Elbow of a welding robot, 300 a year. Datum: elbow axis Y; X forward, Z up; mm.

- Elbow reducer: seat Y −85, pilot 190, flange 222, sixteen M8 on 206. Motor: face Y 3, pilot 95, four M8 on 130.
- Upper arm: turning disc, 232 across, from Y −115 outward.
- Forearm drive: 180 spigot along X at Z 235, face X 238, twelve M5 on 193.
- Rear cover: face X −125, 198 across, four M5 on 174.
- Cable entry: pad at Y −106, X 58–226, Z 153–303; cables pass into the forearm drive's room.
- Wire feeder, 15 kg: four M8 on 145 × 64 at Z 344.
- End stops: 22 mm buffers at radius 140, Y −112.5. At the travel's ends their seats lie on rays 17° and 80° above X; they stand 20 high, facing each other.
- Upper arm's zero pin: 6 mm, at X 100, Z −81, into a face at Y −98.
- Forearm drive's dowel: 6 mm, at radius 97, 60° above +Y. Its two grease ports: X 180, 45° above and below +Y.
- Elbow motor's cables: two M16 × 1.5 glands at Y 104, X 12 and 48, Z 245.
- Loom plug: hangs in the barrel on two M5 screws at X 43, Y ±12.

Peak torque: 1,480 N m on Y, 285 on X. It also needs a sling point. Spatter, dust.

Two crossing drives, 235 mm apart, need one stiff body that swings with the arm. A hollow A356 sand casting joins them at low mass; a welded box would need many more pieces to align.

A drum round the elbow axis, with a wall of about 11 mm, holds reducer and motor. Their seats are cut in one set-up, so motor and reducer share an axis. A barrel above, 198 mm across with a 7.5 mm wall, takes the forearm drive. It swells to 208 mm at the front, where the M5 threads need metal outside the 180 mm bore. A hollow neck joins both.

The drum's face stops at Y −112, 3 mm clear of the upper arm's disc. One lug above the drum gives both buffers a landing face; the drive can press there with 1,480 / 0.14 = 10.6 kN. A 17 mm gusset ties drum to barrel and carries a 36 mm sling eye. The gusset runs on up to the barrel, so only a soft sling can pass, and square rims could cut it. Both rims are therefore milled round to 8 mm over 210°: the upper half and 15° more at each end, since the housing hangs 25° nose down when the folded robot is hoisted. They stay square below, where no sling bears and the stop lug leaves no room. The cable pad has a window into the barrel, and two machined pads on top take the feeder.

The part in CadQuery (millimetres):

```python
"""Elbow housing."""

import math
import cadquery as cq

ELBOW_RISE = 235  # axis 3 to axis 4
STOCK = 3  # on the machined faces of castings
DRAFT = 1.5
LEAD_IN = 0.6  # chamfer on seats and spigots
ZERO_PIN = 6
DOWEL_PRESS = 0.02  # the hole that grips a diamond pin is reamed this much under size (P7)
GROOVE_DEEP = 1.5
GROOVE_WIDE = 2.65
CLEAR_M5 = 5.5
CENTRE = [(0, 0)]


def top(z, x=0, y=0):
    return cq.Plane((x, y, z), (1, 0, 0), (0, 0, 1))


def near(y, x=0, z=0):
    return cq.Plane((x, y, z), (1, 0, 0), (0, -1, 0))


def far(y, x=0, z=0):
    return cq.Plane((x, y, z), (1, 0, 0), (0, 1, 0))


def front(x, z=0, y=0):
    return cq.Plane((x, y, z), (0, 1, 0), (1, 0, 0))


def rear(x, z=0, y=0):
    return cq.Plane((x, y, z), (0, 1, 0), (-1, 0, 0))


def raised(plane, height):
    return cq.Plane(plane.origin + plane.zDir * height, plane.xDir, plane.zDir)


def polar(r, angle):
    return r * math.cos(math.radians(angle)), r * math.sin(math.radians(angle))


def ring(pcd, count, start=0):
    return [polar(pcd / 2, start + 360 * k / count) for k in range(count)]


def box(x0, x1, y0, y1, r=0):
    return [(x0, y0, r), (x1, y0, r), (x1, y1, r), (x0, y1, r)]


def flipped(spots):
    """The same places, seen from the other side of a wall."""
    return [(x, -y, *r) for x, y, *r in spots]


def outline(plane, corners):
    """A closed wire round corners (x, y) or (x, y, radius)."""
    turns = []
    for before, corner, after in zip(corners[-1:] + corners[:-1], corners, corners[1:] + corners[:1]):
        p, r = cq.Vector(corner[:2]), corner[2] if len(corner) > 2 else 0
        if not r:
            turns.append([p])
            continue
        u, v = (cq.Vector(before[:2]) - p).normalized(), (cq.Vector(after[:2]) - p).normalized()
        half = u.getAngle(v) / 2
        reach = r / math.tan(half)
        turns.append([p + u * reach, p + (u + v).normalized() * (r / math.sin(half) - r), p + v * reach])
    at = turns[-1][-1]
    sketch = cq.Workplane(plane).moveTo(at.x, at.y)
    for turn in turns:
        if (turn[0] - at).Length > 1e-5:
            sketch = sketch.lineTo(turn[0].x, turn[0].y)
        if len(turn) == 3:
            sketch = sketch.threePointArc((turn[1].x, turn[1].y), (turn[2].x, turn[2].y))
        at = turn[-1]
    return sketch.close()


def prism(plane, corners, height, taper=0):
    return outline(plane, corners).extrude(height, taper=taper)


def across(corners, y_near, y_far, taper=DRAFT):
    """A side outline drawn both ways from the parting at y = 0."""
    return prism(near(0), corners, -y_near, taper).union(prism(far(0), flipped(corners), y_far, taper))


def spin(profile, plane, arc=360):
    """Revolves corners (radius, height) about the plane's normal, from its x."""
    return outline(cq.Plane(plane.origin, plane.xDir, plane.yDir * -1), profile).revolve(arc, (0, 0, 0), (0, 1, 0))


def posts(plane, spots, d, height, taper=0):
    places = cq.Workplane(plane).pushPoints(spots)
    if taper:
        cone = cq.Solid.makeCone(d / 2, d / 2 - height * math.tan(math.radians(taper)), height)
        return places.eachpoint(lambda place: cone.moved(place), True)
    return places.circle(d / 2).extrude(height)


def holes(plane, spots, d, depth, above=0):
    """Round cutters that go down from the plane, and stand above it."""
    return posts(raised(plane, -depth), spots, d, depth + above)


def lead_in(plane, d):
    return posts(raised(plane, -LEAD_IN), CENTRE, d, LEAD_IN, -45)


MOTOR_PILOT, MOTOR_PCD, MOTOR_SCREW = 95, 130, 8
REDUCER_OD, REDUCER_PILOT, REDUCER_BOLTS = 222, 190, ring(206, 16, 11.25)
MOTOR_Y = 3  # the motor face of axis 3
SEAT_Y = -85  # the seat of its reducer
HOUSING_Y = -112
STOP_ENDS, STOP_LANDS, STOP_BUFFER = (150, 214), (-77, 156), 20
STOP_LUG_Y = -122


def landing(end, r, behind=0):
    """A point of the face on which that end's buffer lands, seen from the near side."""
    way = 2 * end - 1
    angle = 90 - STOP_ENDS[end] - STOP_LANDS[end]
    (x, z), (u, v) = polar(r, angle), polar(way * (STOP_BUFFER + behind), angle - 90)
    return x + u, z + v


GREASE_THREAD = 8
ARM_DISC_R = 116
ZERO_3 = (100, -81)  # from axis 3: the pin goes through a boss of the arm into the lug of the elbow housing
BARREL_REAR, BARREL_FRONT, BARREL_R, NOSE_R, BARREL_BORE = -125, 238, 99, 104, 180
AXIS_4_DOWEL = (6, 16)
CASE_TURN, CASE_PIN_R, CASE_DOWEL_ANGLE = 45, 97, 105  # the forearm drive's motor hangs this far under the level; the radius of the drive's dowel, and its angle from that motor
PORT_4_Z = 180
PORT_4_ANGLES = (90, 0)
DRUM_3_R, BARREL_WALL = 125, 7.5
BARREL = [(0, BARREL_REAR - STOCK), (BARREL_R, BARREL_REAR - STOCK), (BARREL_R, 60), (NOSE_R, 215), (NOSE_R, BARREL_FRONT + STOCK), (0, BARREL_FRONT + STOCK)]
DRUM_3 = [(0, -MOTOR_Y - STOCK), (80, -MOTOR_Y - STOCK), (82, -1), (DRUM_3_R - 2, -1), (DRUM_3_R + 1, 0), (DRUM_3_R - 1, -HOUSING_Y, 2), (0, -HOUSING_Y)]
DRUM_3_ROOM = [(0, -15), (44.5, -15), (44.5, 15), (114, 15, 8), (114, 56, 4), (92, 62), (92, 88), (109, 88), (109, 125), (0, 125)]
ELBOW_NECK, NECK_SIDE_Y = [(-107, 40), (94, 40), (94, ELBOW_RISE), (-112, ELBOW_RISE), (-112, 160, 6), (-92, 119, 6), (-109, 103, 4)], -98.5
NECK_FACET = [(0, 100), (0, 166), (-25, 206), (-40, 206), (-40, 100)]  # it cuts deeper toward the front
MARK_LUG, MARK_LUG_Y = [(40, -60), (72, -108, 3), (113, -104, 4), (113, -30)], -98
ELBOW_LUG = [landing(0, 105), (*landing(0, 152), 2), (*landing(0, 150, 7), 3), (*polar(128, 38), 20), (*polar(130, 52), 20),
             (*landing(1, 152, 9), 4), (*landing(1, 152), 2), landing(1, 110), polar(95, 48)]  # a buffer lands on each of its ends
GUSSET, GUSSET_EDGE, GUSSET_HOLE = [(60, 40), (118, 22), (224, 135), (224, 165), (60, 165)], [(112, 20), (122, 22, 2), (229, 134, 2), (222, 146)], (129, 93)
SLING_EYE, SLING_ARC = near(-12, *GUSSET_HOLE).rotated((0, 0, -15)), 210  # where a sling bears, with the housing level or 25 degrees nose down
SLING_RIMS = [(10, 0.5), (10, -17.5), (25.95, -17.5), (25.95, -17.05), (17.95, -17.05, 8), (17.95, 0.05, 8), (25.95, 0.05), (25.95, 0.5)]  # rounds both rims to 8; it runs 0.05 past the bore and the faces, to cut cleanly
ENTRY_PAD, ENTRY_Y, ENTRY_WINDOW = box(56, 228, 151, 305, 12), -106, box(84, 152, 186, 280, 16)
ENTRY_SCREWS = [(211, 166), (211, 291), (116, 164)]
TOP_PADS_X, TOP_PAD_Y, TOP_PAD_Z = (43, 188), 32, 344  # for a wire feeder of 15 kg at most
SIDE_PAD = (19, 230)
GLANDS, GLAND_Y, GLAND_THREAD = [(12, 245), (48, 245)], 104, 16  # for the cables of motor 3
CONE_BOLTS = ring(174, 4)
MOTOR_3_FACE, SEAT_3 = far(MOTOR_Y), near(SEAT_Y)
FRONT_FACE, REAR_FACE = front(BARREL_FRONT, ELBOW_RISE), rear(BARREL_REAR, ELBOW_RISE)
GREASE_3, ELBOW_EARTHS = [(-67, 0)], [(190, 182), (196, 250)]
PORT_CAP_D = 20
PORT_CAP_SEATS = [cq.Plane((PORT_4_Z, y, ELBOW_RISE + z), (1, 0, 0), (0, y, z)) for y, z in [polar(103.4, a - CASE_TURN) for a in PORT_4_ANGLES]]
HANGER_Z, HANGER_SINK, HANGER_SCREWS = ELBOW_RISE + 82, 7, [(0, -12), (0, 12)]  # the plug between the looms of arm and wrist hangs under the rear pad


def elbow_outside():
    facet = raised(cq.Plane((-85, NECK_SIDE_Y, 0), (-0.1, 1, 0), (1, 0.1, 0)), -40)
    neck = across(ELBOW_NECK, NECK_SIDE_Y, 0.5, 1).cut(prism(facet, NECK_FACET, 260))
    elbow = (
        spin(BARREL, front(0, ELBOW_RISE))
        .union(neck)
        .union(prism(far(0), flipped(box(-104, 90, 104, 200, 6)), 30, 10))
        .union(spin(DRUM_3, near(0)))
        .union(prism(near(0), MARK_LUG, -MARK_LUG_Y, 1))
        .union(prism(far(STOP_LUG_Y), flipped(ELBOW_LUG), -STOP_LUG_Y, -1))
        .cut(posts(near(HOUSING_Y), CENTRE, 2 * ARM_DISC_R + 6, 20, -5))
        .union(across(GUSSET, -12, 5))
        .union(across(GUSSET_EDGE, -45, 20, 1))
        .union(prism(near(0), ENTRY_PAD, STOCK - ENTRY_Y, 1))
        .union(prism(near(-90, *SIDE_PAD), box(-10, 10, -10, 10, 2), BARREL_R + 4 - 90, 5))
        .union(prism(far(85), flipped(box(-6, 66, 227, 263, 16)), GLAND_Y + STOCK - 85, 5))
    )
    for x in TOP_PADS_X:
        elbow = elbow.union(prism(top(315, x), [(-12, -44, 11), (12, -44, 11), (13.5, 0), (12, 44, 11), (-12, 44, 11), (-13.5, 0)], TOP_PAD_Z + STOCK - 315))
    return elbow


def elbow_room():
    r, land = BARREL_R - BARREL_WALL, BARREL_BORE / 2 - STOCK
    room = spin([(0, BARREL_REAR - 10), (r, BARREL_REAR - 10), (r, 60), (r + 3, 196), (land, 210), (land, BARREL_FRONT + 10), (0, BARREL_FRONT + 10)], front(0, ELBOW_RISE))
    for spot in CONE_BOLTS:
        room = room.cut(prism(cq.Plane((BARREL_REAR - 10, 0, ELBOW_RISE), (0, *spot), (1, 0, 0)), box(79, 110, -8, 8, 7), 30))
    return (
        room.union(prism(near(-12), box(-84, 82, 132, 200, 12), 60))  # the neck is hollow
        .union(prism(near(-50), ENTRY_WINDOW, 70))
        .cut(prism(top(HANGER_Z, TOP_PADS_X[0]), box(-12, 12, -22, 22, 6), 15))
        .union(spin(DRUM_3_ROOM, near(0)))
    )


casting = elbow_outside().cut(elbow_room())

part = (
    casting
    # seat, pilot and case screws of reducer 3
    .cut(holes(near(HOUSING_Y), CENTRE, REDUCER_OD + 2, SEAT_Y - HOUSING_Y, 0.5))
    .cut(holes(SEAT_3, CENTRE, REDUCER_PILOT, 26))
    .cut(lead_in(SEAT_3, REDUCER_PILOT))
    .cut(holes(SEAT_3, REDUCER_BOLTS, 8, 17))
    # seat of the entry block, its screws and the earth screws
    .cut(prism(near(ENTRY_Y), box(50, 236, 145, 311, 10), STOCK))
    .cut(holes(near(ENTRY_Y), ENTRY_SCREWS, 6, 14))
    .cut(holes(near(ENTRY_Y), ELBOW_EARTHS, 6, 11))
    # zero pin
    .cut(holes(near(MARK_LUG_Y), [ZERO_3], ZERO_PIN, 12))
    # sling eye
    .cut(holes(near(-12, *GUSSET_HOLE), CENTRE, 36, 18, 0.5))
    # side pad
    .cut(holes(near(-BARREL_R - 4), [SIDE_PAD], 6, 7))
    # face of motor 3, its pilot, the O-ring at the pilot's mouth, and blind holes for its screws
    .cut(holes(MOTOR_3_FACE, CENTRE, 170, 0, STOCK))
    .cut(holes(near(MOTOR_Y - 18), CENTRE, MOTOR_PILOT, 18, 1))
    .cut(holes(MOTOR_3_FACE, CENTRE, MOTOR_PILOT + 2 * GROOVE_WIDE, GROOVE_DEEP))
    .cut(lead_in(raised(MOTOR_3_FACE, -GROOVE_DEEP), MOTOR_PILOT))
    .cut(holes(MOTOR_3_FACE, ring(MOTOR_PCD, 4, 45), MOTOR_SCREW, 13))
    # grease outlet of axis 3
    .cut(holes(MOTOR_3_FACE, GREASE_3, GREASE_THREAD, 18))
    # glands and their seats
    .cut(holes(far(GLAND_Y), flipped(GLANDS), 28, 0, STOCK))
    .cut(holes(far(GLAND_Y), flipped(GLANDS), GLAND_THREAD, 16))
    # front face, with the seat, screws and dowel of the gear case
    .cut(holes(FRONT_FACE, CENTRE, 2 * NOSE_R + 8, 0, STOCK))
    .cut(holes(FRONT_FACE, CENTRE, BARREL_BORE, 34))
    .cut(lead_in(FRONT_FACE, BARREL_BORE))
    .cut(holes(FRONT_FACE, ring(193, 12, -CASE_TURN), 5, 15))
    .cut(holes(FRONT_FACE, [polar(CASE_PIN_R, CASE_DOWEL_ANGLE - CASE_TURN)], AXIS_4_DOWEL[0] - DOWEL_PRESS, AXIS_4_DOWEL[1] / 2))
    # seat of the cone, and its screws
    .cut(holes(REAR_FACE, CENTRE, 2 * BARREL_R + 8, 0, STOCK))
    .cut(holes(REAR_FACE, CONE_BOLTS, 5, 13))
)

# feeder pads and screws
for x in TOP_PADS_X:
    part = part.cut(prism(top(TOP_PAD_Z, x), box(-16, 16, -52, 52, 10), STOCK))
part = part.cut(holes(top(TOP_PAD_Z), [(x, side * TOP_PAD_Y) for x in TOP_PADS_X for side in (-1, 1)], 8, 12))

# junction screws and their heads
part = part.cut(holes(top(TOP_PAD_Z, TOP_PADS_X[0]), HANGER_SCREWS, 10, HANGER_SINK))
part = part.cut(holes(top(TOP_PAD_Z - HANGER_SINK, TOP_PADS_X[0]), HANGER_SCREWS, CLEAR_M5, TOP_PAD_Z - HANGER_SINK - HANGER_Z))

# ways to the grease ports
for plane in PORT_CAP_SEATS:
    part = part.cut(holes(plane, CENTRE, PORT_CAP_D, 11))

part = part.cut(spin(SLING_RIMS, SLING_EYE, SLING_ARC))

result = part
```
